In a boxing robot's shoulder, this arm of a fork holds the front end of the upper arm's roll axis. Let x run outward from the fork base's shoulder-side face and y up from its middle. The base is 39 mm high. It has M2 threads at x = 3.5, y = −9, 0 and 9, and two tabs at y = ±14.5 that fill x = 0 to 2, are 4 mm wide and stand 2 mm forward. The roll axis is at (33, −14), where a brass journal that turns with the arm, 4.9 mm thick and 2.6 long, lies between a collar and a screw's flange. The arm rolls through 150°. A blow at its tip pushes the journal up or down with 44 N. The fork serves left and right arms, and 40 of these are wanted a year.

The 2.6 mm journal leaves 0.3 mm of play on each side of a 2 mm plate, so that is the thickness. Lead-ins leave 1.4 mm of it to bear. In PETG on brass, 44 N on 4.9 × 1.4 mm is 6.4 MPa, which suits a slow joint that runs dry. The hole is drilled to 5 mm with a lead-in on both faces, inside a round end of 11.5 mm radius.

At the base, the two tabs take the shear. They pass right through the plate, and each bears 22 N on 1.7 × 2 mm, or 6.5 MPa. The blow also turns the plate in its own plane, with 44 N × 32 mm = 1.4 N m. One tab pushes back, and the three screws, in 2.5 mm holes, take the pull on the other side.

Every cut goes through, so the plate works either way up, and one shape fits both shoulders. It is printed flat without support. Two spare holes of 2.1 mm sit beyond the ends of the screw row.

CAD program (build123d, mm):

```python
"""Front cheek."""

from itertools import product as pairs
from math import asin, atan2, cos, hypot, radians, sin
from build123d import *

SIDES = (-1, 1)
UPWARD = (Align.CENTER, Align.CENTER, Align.MIN)
PLATE = 2
RAIL_TOP = 7  # height of the fork base's edges, which take the screws
RAIL_SCREW = 3.5  # the screws' distance from the fork base's shoulder-side face
TENON = 4
MORTISE_DEPTH = 1.25
FIT, LEAD_IN = 0.1, 0.3  # play on each side of a printed seat, and the chamfer at a mouth
CLEAR = 2.5
M3_CLEAR = 3.2
SPARE_HOLE = 2.1  # left empty
HORN_CIRCLE = 14
HORN_HOLES = [(HORN_CIRCLE / 2 * cos(radians(a)), HORN_CIRCLE / 2 * sin(radians(a))) for a in range(0, 360, 90)]
HORN_CENTRE = 6
PIVOT_D = 5
TIE_W = 2.5
BEARING_W = 4
SEAT_T = 1.5
DISC_GAP = 0.5
BEARING_Z = PLATE + SEAT_T
BEARING_TOP = BEARING_Z + BEARING_W
LIP_T = 1  # of the lips that clamp the shoulder bearing's rings
SHOULDER_WASHER = LIP_T + DISC_GAP
YOKE_IN = BEARING_TOP + SHOULDER_WASHER  # from the shoulder servo's face out to the fork's base
YOKE_H, YOKE_LOBE, YOKE_SCREWS, YOKE_TENON = 39, 11.5, (-9, 0, 9), 14.5
YOKE_HOLES = list(pairs((4.5,), (-17, 17)))  # at the ends of the row of screws
YOKE_TIE, YOKE_TIE_BAR = (14, 2), 8  # a cable tie through two slots in the rear cheek
ROLL_OUT, ROLL_DOWN = 42, 14


def belt(*wheels):
    """An outline that runs anticlockwise round circles (x, y, r): r = 0 is a corner, r < 0 a hollow."""
    runs = []
    for (x0, y0, r0), (x1, y1, r1) in zip(wheels, wheels[1:] + wheels[:1]):
        way = atan2(y1 - y0, x1 - x0) - asin((r1 - r0) / hypot(x1 - x0, y1 - y0))
        out = Vector(sin(way), -cos(way))
        runs.append((Vector(x0, y0) + out * r0, Vector(x1, y1) + out * r1))
    edges = []
    for (start, end), (onward, _) in zip(runs, runs[1:] + runs[:1]):
        edges.append(Edge.make_line(start, end))
        if (onward - end).length > 1e-6:
            edges.append(Edge.make_tangent_arc(end, end - start, onward))
    return Face(Wire(edges))


def plate(outline, thickness=PLATE):
    extrude(outline, amount=thickness, dir=(0, 0, 1))


def window(outline):
    extrude(outline, amount=RAIL_TOP + 1, dir=(0, 0, 1), mode=Mode.SUBTRACT)


def rounded_box(x, y, width, height, r):
    dx, dy = width / 2 - r, height / 2 - r
    return belt((x + dx, y - dy, r), (x + dx, y + dy, r), (x - dx, y + dy, r), (x - dx, y - dy, r))


def holes(points, d):
    with Locations(*points):
        Cylinder(d / 2, 4 * RAIL_TOP, mode=Mode.SUBTRACT)


def bores(points, d, faces):
    """Drilled holes for a bush, with a lead-in at each of these faces."""
    holes(points, d)
    with Locations(*[Plane((x, y, z), z_dir=(0, 0, -1 if z else 1)) for x, y in points for z in faces]):
        Cone(d / 2 + LEAD_IN, d / 2, LEAD_IN, align=UPWARD, mode=Mode.SUBTRACT)


def mortises(points, turn=0, face=PLATE, depth=MORTISE_DEPTH, width=PLATE):
    """Seats for tenons, sunk into that face; unturned, their length lies along x."""
    with Locations(*[(x, y, face) for x, y in points]):
        Box(TENON + 2 * FIT, width + 2 * FIT, 2 * depth, rotation=(0, 0, turn), mode=Mode.SUBTRACT)


def horn_seat(x=0, y=0, centre=HORN_CENTRE):
    holes([(x, y)], centre)
    holes([(x + dx, y + dy) for dx, dy in HORN_HOLES], M3_CLEAR)


def axle_seat(x, y, horn, faces=(0,)):
    """A driven plate is screwed on the horn on one side of a joint, and runs on a bush on the other."""
    if horn:
        horn_seat(x, y)
    else:
        bores([(x, y)], PIVOT_D, faces)


horn = False

axle, half = (ROLL_OUT - YOKE_IN, -ROLL_DOWN), YOKE_H / 2
with BuildPart() as piece:
    plate(belt((0, -half, 0), (*axle, YOKE_LOBE), (4, half - 4, 4), (0, half, 0)))
    axle_seat(*axle, horn, (0, PLATE))
    holes([(RAIL_SCREW, y) for y in YOKE_SCREWS], CLEAR)
    holes(YOKE_HOLES, SPARE_HOLE)
    mortises([(PLATE / 2, s * YOKE_TENON) for s in SIDES], 90, depth=PLATE)
    if horn:
        for s in SIDES:
            window(rounded_box(YOKE_TIE[0], YOKE_TIE[1] + s * (YOKE_TIE_BAR / 2 + 0.8), TIE_W + 1.5, 1.6, 0.5))

result = piece.part
```
